- Chassis of a vacuum oven: carries the hot chamber and roofs the mains wiring below it.
- Datum, mm: x centreline, y back from cabinet front, z above bench.
- Base: top at z 12; feet at x ±129, y 27 and 320; earth bonds at (±129, 110).
- Chamber legs: stand at z 70.5, M4 screws at x ±55, y 70.5 and 317, adjustable 2 either way in y. Load 18 kg with samples.
- Insulation: stands on top, x ±139, y 35 to 352, tied by 1 mm wires at y 45, 130 and 280.
- Control panel: lip at z 69 back to y 50, holes at (±85, 43).
- Door jamb: down to z 69.5, back to y 33.4.
- Back cover: y 353.5. Facing it at z 40: earth stud x -55, M16 gland x -5, M12 fuse holder x 36.
- Terminal block underneath at (0, 177); leads pass at x ±107.
- Bay needs air and earth.
- 400 yearly.

An upturned channel does both jobs: its roof carries the chamber and its sides bring the weight down to the feet. It is laser-cut and folded from 1.52 mm galvanised sheet. The bare zinc gives the earth studs good contact.

The two legs on each side put 88 N on the roof, 82 mm in from the side. Spread along the roof's length, less the slots, that gives 88 x 82 / (279 x 1.52² / 6) = 67 MPa.

The roof starts at y 35, 1.6 mm behind the jamb. Below z 40 the sides run on to y 19, so the front feet still bolt to the 19 mm bottom flanges. At the rear the roof folds down into an apron, which holds gland, fuse holder and earth stud when the back cover is off.

Slots of 8.5 x 4.5 mm let the legs shift 2 mm either way. Six slots of 60 x 3 mm in each side let the bay's warm air out. Pairs of 3 mm holes take the tie wires, and 9.5 mm holes take grommets for the leads.

The part in build123d (millimetres):

```python
"""Heat shield."""

from build123d import *

T_STOUT = 1.52
WALL = 4.76
PILOT = 2.7
CLEAR_M4 = 4.5
CLINCH_M4 = 5.4
BUSH_HOLE = 12.3
BUSH_FLAT = 5.2
SIDES = (-1, 1)
WIDTH = 330
BOTTOM = 12
SILL = 69
SHELL_SCREW_X = 152
FOOT_X = 129
ROOM_D = 292
RIM_Y = 23
MID_Y = 177
BACK_Y = RIM_Y + ROOM_D
SUPPORT_Y = 58
SUPPORT_X = 55
REAR_SUPPORT = (10, 100)
REAR_SUPPORT_Y = BACK_Y + WALL + REAR_SUPPORT[0]
SENSOR_OFF = 95
CUT_OUT_Y = MID_Y - SENSOR_OFF
TIE_Y = (45, 130, 280)
TIE_Z = (50, 58)
SHIELD_X, SHIELD_Y, TOE_Y, APRON_Y, SHIELD_TOP = 139, 35, 19, 353, SILL + T_STOUT
SUPPORT_HOLE = 12.5
SUPPORT_SLOT = 8.5  # sets the rim 2 either way to the hung door
SUPPORT_SCREWS = [(s * SUPPORT_X, y) for y in (SUPPORT_Y + SUPPORT_HOLE, REAR_SUPPORT_Y - SUPPORT_HOLE) for s in SIDES]
SILL_SCREWS = [(-85, 43), (85, 43)]
FEET = [(s * FOOT_X, y) for s in (-1, 1) for y in (TOE_Y + 8, 320)]
GROMMET_X, GROMMET_Y, GROMMET_HOLE = 107, 325, 9.5
GROMMETS = [(GROMMET_X, CUT_OUT_Y), *[(s * GROMMET_X, y) for s in SIDES for y in (MID_Y, GROMMET_Y)]]
BLOCK_SCREWS = [(0, MID_Y - 15), (0, MID_Y + 15)]
EARTH_X, GLAND_X, FUSE_X = -55, -5, 36
SHIELD_STUDS = [(-30, 110), (85, 245)]
SHIELD_BONDS, SHELL_BONDS = ([(s * x, 110) for s in (-1, 1)] for x in (FOOT_X, SHELL_SCREW_X))
CONTROL_Z = 40
CONTROL_X = 56
TIES = [(-CONTROL_X, 100, 0), (CONTROL_X, 135, 0), (CONTROL_X, 220, 0), (15, 250, 0),
        (-72, MID_Y, 90), (72, MID_Y, 90), (85, 290, 0)]  # place and angle
UP = (Align.CENTER, Align.CENTER, Align.MIN)


def across(y):
    """A sketch plane parallel to the front."""
    return Plane.XZ.offset(-y)


def folded(corners, t, radius=None):
    """Section of folded sheet. The corners run anticlockwise along its outside; the outer radius is 2 t unless given."""
    with BuildSketch() as section:
        with BuildLine():
            FilletPolyline(corners, radius=radius or 2 * t)
            offset(amount=t, side=Side.LEFT)
        make_face()
    return section.sketch


def pierced(plane, places, d, reach=3):
    """Round holes through the sheet that lies on the plane."""
    with BuildPart() as holes:
        with BuildSketch(plane), Locations(places):
            Circle(d / 2)
        extrude(amount=reach, both=True)
    return holes.part


def keyed(d, flat):
    """A panel bush or its hole, with a flat against turning."""
    with BuildSketch() as outline:
        Circle(d / 2)
        split(bisect_by=Plane.YZ.offset(flat), keep=Keep.BOTTOM)
    return outline.sketch


x, flange, end = SHIELD_X, SHIELD_X - 19, APRON_Y - 4
top = Plane.XY.offset(SHIELD_TOP)
with BuildPart() as shield:
    with BuildSketch(across(end)):
        add(folded([(flange, BOTTOM), (x, BOTTOM), (x, SHIELD_TOP), (-x, SHIELD_TOP), (-x, BOTTOM), (-flange, BOTTOM)], T_STOUT))
    extrude(amount=end - TOE_Y)
    with Locations((0, 0, CONTROL_Z)):
        Box(WIDTH, 2 * SHIELD_Y, SHIELD_TOP, align=UP, mode=Mode.SUBTRACT)
    with BuildSketch(Plane.YZ):
        add(folded([(APRON_Y, BOTTOM + 1), (APRON_Y, SHIELD_TOP), (end, SHIELD_TOP)], T_STOUT))
    extrude(amount=x - 4, both=True)
    for plane, places, d in (
        (top, SILL_SCREWS + BLOCK_SCREWS, PILOT),
        (Plane.XY.offset(BOTTOM), FEET + SHIELD_BONDS, CLINCH_M4),
        (top, SHIELD_STUDS, 4),
        (top, GROMMETS, GROMMET_HOLE),
        (across(APRON_Y), [(GLAND_X, CONTROL_Z)], 16.3),
        (across(APRON_Y), [(EARTH_X, CONTROL_Z)], 4),
    ):
        add(pierced(plane, places, d), mode=Mode.SUBTRACT)
    with BuildSketch(across(APRON_Y)), Locations((FUSE_X, CONTROL_Z)):
        add(keyed(BUSH_HOLE, BUSH_FLAT + 0.15))
    extrude(amount=T_STOUT, mode=Mode.SUBTRACT)
    with BuildSketch(Plane.YZ):
        with Locations([(y, z) for y in TIE_Y for z in TIE_Z]):
            Circle(1.5)
        with Locations([(y, z) for y in (88, 170, 240) for z in TIE_Z]):
            SlotOverall(60, 3)
    extrude(amount=x, both=True, mode=Mode.SUBTRACT)
    with BuildSketch(top), Locations([Pos(x, y) * Rot(0, 0, angle) for x, y, angle in TIES]), GridLocations(6, 0, 2, 1):
        SlotOverall(10, 3, rotation=90)
    extrude(amount=-T_STOUT, mode=Mode.SUBTRACT)
    with BuildSketch(top), Locations(SUPPORT_SCREWS):
        SlotOverall(SUPPORT_SLOT, CLEAR_M4, rotation=90)
    extrude(amount=-T_STOUT, mode=Mode.SUBTRACT)

result = shield.part
```
